- Closes the back of a welding machine's control case and carries its connectors. 100 a year.
- Datum: the panel's centre, seen from outside; x to the right, y up.
- Frame: a plastic recess 210 × 125 mm and 4.5 mm deep, with pilot holes for 2.9 mm tapping screws at x ±99, y ±56.5.
- Mains inlet: body 27.5 × 47.5 mm, 24 mm deep; flange 48 × 56 mm; two M3 screws 20 mm either side of its middle.
- Three round sockets with 16 mm threads and nuts 19 mm across flats. Their plugs are 19 mm thick and turned by hand.
- An M4 press-in stud for the earth wire.
- Inside, a circuit board stands 16 mm behind the panel from x −102 to −30, low down.
- Outside, the welding arm's mast comes within 4 mm of the panel at full reach, from x −17.5 to 17.5 and over its whole height.
- Loads: plugs pushed and pulled by hand. The case must be earthed.

The panel carries a mains inlet and must be earthed, so it is steel: 1.5 mm DC01, laser-cut flat and painted. The frame's recess stiffens its edge, so it needs no folds.

At 209 × 124 mm it has 0.5 mm of room on each side of the recess. Four 3.4 mm corner holes take the tapping screws.

All connectors are on the right, clear of the circuit board and the mast. The inlet is the deepest and sits low at x 72, y −22, in a 28 × 48 mm window. The 16.2 mm socket holes are at (36, 33), (70, 33) and (32, 0). They are at least 33 mm apart, which leaves about 14 mm between plugs for fingers.

The earth stud has its own 4 mm hole at (8, −44), away from every connector, so no one has to undo it to change a socket. Paint there would insulate the earth wire's lug from the panel, so the hole and a 12 mm circle round it on the inside are masked before painting. The lug's ring is 9 mm across and lies wholly on bare steel.

The model, in build123d:

```python
"""Rear panel."""

from build123d import *

CLEARANCE = {2.5: 2.9, 3: 3.4, 4: 4.5, 5: 5.5, 6: 6.6, 8: 9.0}
CASE_W = 220
CASE_H = 135
FRAME_LIP = 5
PANEL_T = 1.5
SHEET_GAP = 0.5
PANEL_SCREWS = [(sy * 99, sz * 56.5) for sy in (-1, 1) for sz in (-1, 1)]
REAR_STUD = (8, -44)  # earth: before painting, mask the hole and a 12 mm circle round it on the inside, z = 0
STUD_D = 4
INLET_AT, INLET_CUT, INLET_SCREW = (72, -22), (28, 48), 20  # IEC C14 module
SOCKETS_AT, SOCKET_HOLE = [(36, 33), (70, 33), (32, 0)], 16.2  # GX16 for motor, trigger and home switch
PANEL = (CASE_W - 2 * FRAME_LIP - 2 * SHEET_GAP, CASE_H - 2 * FRAME_LIP - 2 * SHEET_GAP, 1.5)  # width, height, corner
INLET_SCREWS = [(INLET_AT[0] + sx * INLET_SCREW, INLET_AT[1]) for sx in (-1, 1)]
REAR_CUTS = [(PANEL_SCREWS + INLET_SCREWS, CLEARANCE[3]), (SOCKETS_AT, SOCKET_HOLE), ([REAR_STUD], STUD_D)]
REAR_WINDOW = (INLET_AT, INLET_CUT)
cuts = REAR_CUTS
window = REAR_WINDOW

with BuildPart() as part:
    with BuildSketch():
        RectangleRounded(*PANEL)
        for spots, d in cuts:
            with Locations(*spots):
                Circle(d / 2, mode=Mode.SUBTRACT)
        with Locations(window[0]):
            RectangleRounded(*window[1], 1, mode=Mode.SUBTRACT)
    extrude(amount=PANEL_T)

result = part.part
```
